A therapist sets the stiffness of a spring foot by pulling a knob out, moving it up or down and letting it snap back. The knob rides on a 6 mm shoulder screw, 40 mm long with a 10 mm head 4.5 mm high, which stands on a flat on a sliding sleeve; that flat is the datum. The fixed housing wall lies 1 to 3 mm out from it and has six round seats of 12.3 mm, the closest 8 mm apart, joined by a 6.5 mm slot. A coil spring, 8.2 mm outside and 17 mm long when the knob is in, sits round the screw under its head and pushes the knob home. The knob must fit finger and thumb and survive disinfectant. With two on each machine, 160 are needed a year.

Acetal slides on the steel screw without grease and resists cleaning, and at 160 a year it is turned from bar in one piece.

A 12 mm neck drops into the 12.3 mm seats. Where two seats 8 mm apart overlap, the opening narrows to about 9.3 mm, so the neck cannot slip across. Pulled out by 5 mm, its end stands 2 mm clear of the wall, and only the 6 mm screw passes along the slot.

The bore has three steps. The first 23 mm guide on the screw at 6.2 mm. An 8.5 mm bore then holds the spring. At 35 mm it opens to 10.5 mm for the screw's head, and this step meets the head after 5 mm, which is the stop. The grip is a 22 mm ball centred 38 mm out, and the screw's head stays sunk inside it.

CAD program (FreeCAD, mm):

```python
"""Index knob."""

import math
import FreeCAD as App
import Part
from FreeCAD import Vector

LEAD = 0.5
KNOB_X = 85
KNOB_D = 22
KNOB_NECK = 12
KNOB_PULL = 5
SLEEVE_FLAT = 47
KNOB_WELL = 23
KNOB_BORE = 8.5
KNOB_PIN = 40
NECK_FILLET = 2


def point(radius, z):
    """A point of the half section."""
    return Vector(radius, 0, z)


r, neck, centre, well = KNOB_D / 2, KNOB_NECK / 2, KNOB_X - SLEEVE_FLAT, 5.25
rise = lambda radius: math.sqrt(r * r - radius * radius)
top = centre + rise(well + 1.5)

# The fillet touches the neck and the ball from outside
ball = point(0, centre)
fillet_x = neck + NECK_FILLET
fillet = point(fillet_x, centre - math.sqrt((r + NECK_FILLET) ** 2 - fillet_x ** 2))
angle = math.atan2(ball.z - fillet.z, ball.x - fillet.x)
middle = (angle + math.pi) / 2
on_neck = point(neck, fillet.z)
on_fillet = fillet + point(math.cos(middle), math.sin(middle)) * NECK_FILLET
on_ball = fillet + point(math.cos(angle), math.sin(angle)) * NECK_FILLET

arcs = [
    Part.Arc(on_neck, on_fillet, on_ball).toShape(),
    Part.Arc(on_ball, point(r, centre), point(well + 1.5, top)).toShape(),
]
lines = Part.makePolygon([
    point(well + 1.5, top),
    point(well, top),
    point(well, KNOB_PIN - KNOB_PULL),
    point(KNOB_BORE / 2, KNOB_PIN - KNOB_PULL),
    point(KNOB_BORE / 2, KNOB_WELL),
    point(3.1, KNOB_WELL),  # the step stops at the screw's head
    point(3.1, 0),
    point(neck - LEAD, 0),
    point(neck, LEAD),
    on_neck,
])
half = Part.Face(Part.Wire(arcs + lines.Edges))
knob = half.revolve(Vector(0, 0, 0), Vector(0, 0, 1), 360)

result = knob
Part.show(result)
```
